Two insulating holders per motor, 400,000 a year, carry the 230 V brushes and must come off with a screwdriver. Along the brush, from the motor axis, each holds a brass guide of 7.5 x 11.5 mm whose capped end is at 55.7 mm and takes the brush spring's 3 N, and a contact blade 5 mm wide and 0.3 mm thick, bowed 0.5 mm, pushed in above the guide as far as 32.5 mm. It stands on a flat seat from 31 to 44.5 mm, 7.7 mm below the brush's centre line, with a pocket of 4.2 x 7.2 mm, 2.1 mm deep, at 39.5 mm; a 10 mm strap at 38 mm, 13.7 mm wide inside, screws down to 15.1 mm above the seat, and two cap hooks with tips 12 mm apart need a hold at 46 to 49 mm, 2 mm below the centre line.

Live brass sits inside and fingers come near outside, so the case is flame-retardant, glass-filled PBT, closed by 1.8 mm at its outer end. Injection moulding forms every feature in one shot.

A key of 4 x 7 mm, 1.8 mm high, drops into the seat's pocket and takes the push and pull along the brush. The strap only has to keep it there. At 15.4 mm the case is 0.3 mm higher than the strap, so the screws always clamp it. The mould parts through the middle of the key and the outside drafts away both ways, which needs no slide. The sole has no draft, so it beds flat.

The bore grips the guide by 0.06 mm in its last 3 mm. From there it widens for draft, and six pointed ribs keep the guide centred. A groove about 0.6 mm deep flattens the bowed blade and so presses it on the brass. Along each side runs a 0.8 mm ledge for the cap's hooks.

CAD program (CadQuery, mm):

```python
"""Brush case. Along X from the motor axis, closed at the outer end; the cap's hooks catch under the ledge on each side.

Z = 0 is the brush's centre line and Z points down to the seat; the names below_ledge and above_ledge go by Z.
"""

import math

import cadquery as cq

DRAFT = 1
BOLT_X = 31
CASE_FROM = 21
CASE_END = 57.5
CASE_HIGH = 15.4
CASE_HALF = 6.7
CASE_WALL = 1.8
LEDGE, LEDGE_DEEP = 2, 0.8
KEY_X = 39.5
KEY = (4, 7, 1.8)
CARBON = (28, 6.5, 10.5)
BRASS = 0.4
GUIDE_Y, GUIDE_Z = CARBON[1] / 2 + 0.1 + BRASS, CARBON[2] / 2 + 0.1 + BRASS
CONTACT_HALF = 2.5
CONTACT_END = 32.5
CONTACT_ROOM = 0.6
PANEL_W = 12
SEAT_FROM = BOLT_X
SEAT_END = 44.5

half, floor = CASE_HIGH / 2, CASE_END - CASE_WALL
below_ledge = [(4.7, -half), (CASE_HALF, -1), (CASE_HALF, LEDGE)]
above_ledge = [(CASE_HALF - LEDGE_DEEP, -1), (CASE_HALF - LEDGE_DEEP, half)]

# the guide is tight in its last 3 mm and between its crush ribs
guide = cq.Sketch().rect(2 * GUIDE_Y - 0.06, 2 * GUIDE_Z - 0.06).vertices().fillet(2 * BRASS)
ribs = (
    cq.Workplane("YZ")
    .rarray(2 * (GUIDE_Y + 0.6), 1, 2, 1)
    .polygon(4, 1.2)
    .rarray(3, 2 * (GUIDE_Z + 0.6), 2, 2)
    .polygon(4, 1.2)
    .extrude(floor)
)
# the blade's groove
groove_w, groove_h = 2 * CONTACT_HALF + 0.1, 2 * CONTACT_ROOM - 0.1
spread = 2 * CONTACT_END * math.tan(math.radians(DRAFT * 0.55))
groove = (
    cq.Workplane("YZ", origin=(CONTACT_END + 0.2, 0, -GUIDE_Z))
    .rect(groove_w, groove_h)
    .workplane(offset=-CONTACT_END)
    .rect(groove_w + spread, groove_h + spread)
    .loft(ruled=True)
)
bore = (
    cq.Workplane("YZ", origin=(floor - 3, 0, 0))
    .placeSketch(guide)
    .extrude(-floor, taper=-DRAFT * 0.55)
    .union(cq.Workplane("YZ", origin=(floor - 3, 0, 0)).placeSketch(guide).extrude(3))
    .cut(ribs)
    .union(groove)
)

# its sole has no draft
case = cq.Workplane(origin=((SEAT_FROM + SEAT_END) / 2, 0, half - 0.5)).box(SEAT_END - SEAT_FROM, PANEL_W - 1, 1)
for end in (CASE_FROM, CASE_END):
    for edge in (below_ledge, above_ledge):
        case = case.union(
            cq.Workplane("YZ", origin=(KEY_X, 0, 0))
            .polyline(edge + [(-y, z) for y, z in reversed(edge)])
            .close()
            .extrude(end - KEY_X, taper=DRAFT * 0.55)
        )
case = (
    case.union(cq.Workplane(origin=(KEY_X, 0, half)).box(*KEY, centered=(True, True, False)))
    .cut(bore)
    # the slit is blind, so that nothing live lies open behind it
    .cut(cq.Workplane(origin=(CASE_END, 0, 6)).box(1, 7, 0.5))
    .cut(cq.Workplane(origin=(CASE_END, 0, 3)).box(0.5, 8, 3))
)

result = case
```
